Wheel that rolls on the inside of a rubber track, on a slow outdoor carrier. Datum: the wheel's mid-plane and axis; plus is the side the bearing enters from.
- The track's running face lies 64 mm from the axis.
- Bearing seat: a steel ring, 53 mm outside and 47 mm inside, from -7 to +11 mm. It must never work loose.
- On two wheels of three, a cap 74 mm across lands at +14 mm. Three 3.5 mm tapping screws on a 62 mm circle reach 10 mm in.
- A fixed tube passes at -13 mm. Track guide teeth leave 15 mm on either side at the tread.
- Load: 2,100 N radial over a stone, at up to 180 rpm.
- Wet soil, mud, sun.
- 24 on each machine, 7,200 a year.

At 7,200 a year a mould pays for itself, and glass-filled nylon neither rusts nor needs paint. The wheel is moulded round the steel ring and closes over both its ends, so the ring cannot creep out.

The tread is 128 mm across and 22 mm wide, which leaves 2 mm to the fixed tube. Thick sections would sink and warp, so the wheel is cored to walls of about 2 to 4 mm. The 3.5 mm web steps from one side to the other in six sectors, joined by 2.5 mm ribs. That makes it stiff against side push without a thick disc. The web's middle lies 6.25 mm off the tread's, so a load on the tread also bends it. Say one sector takes the whole 2,100 N at its root: a web of about 40 x 3.5 mm and two ribs of 2.5 x 12.5 mm, 203 mm2 in all. The push gives 10 MPa. It acts 3.8 mm off the middle of that section, and 7.9 N m on 316 mm3 adds 25 MPa. The ribs' edge then sees about 35 MPa, against some 100 MPa that nylon with 30% glass bears when wet.

The hub is 76 mm across, to seat the cap, and is cored from behind round three screw bosses with 14 mm deep pilot holes. Every wheel has the bosses, so one mould serves all. Draft of 1 degree runs out from the middle of the tread.

CAD program (CadQuery, mm):

```python
"""Road wheel. The web steps in and out from sector to sector."""

import math
import cadquery as cq

WHEEL_D = 128
WHEEL_W = 22
BEARING_D = 47
BEARING_W = 14
SEAT_D, SEAT_LIP_D = BEARING_D - 0.02, 41  # N7
LINER_D, LINER_L = 53, 18  # the steel seat that a wheel is moulded round
WALL, RIB, DRAFT = 3.5, 2.5, 1
SEAT_WALL, SKIRT_WALL, BOSS_D = 2.6, 2.2, 7.4
HUB_D, HUB_FACE = 76, 14
WEB_SINK, SECTORS = 3, 6
CAP_PCD = 62
CAP_SCREWS = 3
CAP_PILOT = 2.9
CAP_PILOT_DEPTH = 14


def polar(radius, degrees):
    return radius * math.cos(math.radians(degrees)), radius * math.sin(math.radians(degrees))


def half_section(*points):
    """The outline (radius, z) of a round piece."""
    return cq.Workplane("XZ").polyline(points).close()


SLOPE = math.tan(math.radians(DRAFT))
LINER_TOP = LINER_L - BEARING_W / 2


def wheel_blank(d):
    """Tread and hub, which closes over both ends of the liner; the draft runs out from the middle of the tread."""
    r, half, mouth = d / 2, WHEEL_W / 2, SEAT_D / 2 + 1
    lean, lip = half * SLOPE, SEAT_LIP_D / 2
    return half_section((lip + 0.1, -half), (r - lean - 1, -half), (r - lean, 1 - half), (r, 0), (r - lean, half - 1), (r - lean - 1, half),
                        (HUB_D / 2, half), (HUB_D / 2 - 0.1, HUB_FACE), (mouth + 0.5, HUB_FACE), (mouth, LINER_TOP),
                        (LINER_D / 2, LINER_TOP), (LINER_D / 2, -BEARING_W / 2), (lip, -BEARING_W / 2))


def sector(inner, outer, span, wall):
    """A pocket between two radii and two spokes of the given thickness."""
    a_in, a_out = [span / 2 - math.degrees(math.asin(wall / 2 / r)) for r in (inner, outer)]
    p1, p2 = polar(inner, -a_in), polar(outer, -a_out)
    p3, p4 = polar(outer, a_out), polar(inner, a_in)
    return (
        cq.Sketch()
        .segment(p1, p2)
        .arc(p2, (outer, 0), p3)
        .segment(p3, p4)
        .arc(p4, (inner, 0), p1)
        .assemble()
        .vertices()
        .fillet(1.5)
        .reset()
    )


def cap_cones(bottom_d, top_d, depth):
    """A drafted pin at each cap screw, down from the hub face."""
    cone = cq.Solid.makeCone(bottom_d / 2, top_d / 2, depth, cq.Vector(0, 0, HUB_FACE - depth), cq.Vector(0, 0, 1))
    return (
        cq.Workplane("XY")
        .polarArray(CAP_PCD / 2, 0, 360, CAP_SCREWS)
        .eachpoint(lambda loc: cone.moved(loc), True)
    )


def hub_coring(ribs=2 * CAP_SCREWS, root=SKIRT_WALL + 0.4):
    """A groove between seat and skirt, less the screw bosses and their ribs, and the screws' pilot holes."""
    inner, outer, floor, back = LINER_D / 2 + SEAT_WALL, HUB_D / 2 - SKIRT_WALL, HUB_FACE - RIB, -WHEEL_W / 2
    groove = half_section(
        (inner - 0.3, back), (outer + 0.3, back), (outer, floor), (inner, floor)
    ).revolve(360, (0, 0, 0), (0, 1, 0))
    rib_set = (
        cq.Workplane(cq.Plane((0, 0, floor), (1, 0, 0), (0, 0, -1)))
        .polarArray(CAP_PCD / 2, 0, 360, ribs)
        .rect(12, root)
        .extrude(floor - back + 1, taper=DRAFT)
    )
    return (
        groove.cut(rib_set)
        .cut(cap_cones(BOSS_D - 0.4, BOSS_D, CAP_PILOT_DEPTH + 1.5))
        .union(cap_cones(CAP_PILOT - 0.3, CAP_PILOT, CAP_PILOT_DEPTH))
    )


half, span = WHEEL_W / 2, 360 / SECTORS
deep = WHEEL_W - WEB_SINK - WALL

wheel = wheel_blank(WHEEL_D).revolve(360, (0, 0, 0), (0, 1, 0))
for way in (1, -1):
    wheel = wheel.cut(
        cq.Workplane("XY", origin=(0, 0, way * half))
        .circle(WHEEL_D / 2 - WALL)
        .circle(HUB_D / 2)
        .extrude(-way * WEB_SINK)
    )

pocket = (
    cq.Workplane("XY", origin=(0, 0, WEB_SINK - half))
    .placeSketch(sector(HUB_D / 2 + 0.2, WHEEL_D / 2 - WALL - 0.2, span, RIB))
    .extrude(deep - WEB_SINK, taper=DRAFT)
)
for k in range(SECTORS):
    tool = pocket.mirror("XY") if k % 2 else pocket
    wheel = wheel.cut(tool.rotate((0, 0, 0), (0, 0, 1), k * span))

result = wheel.cut(hub_coring())
```
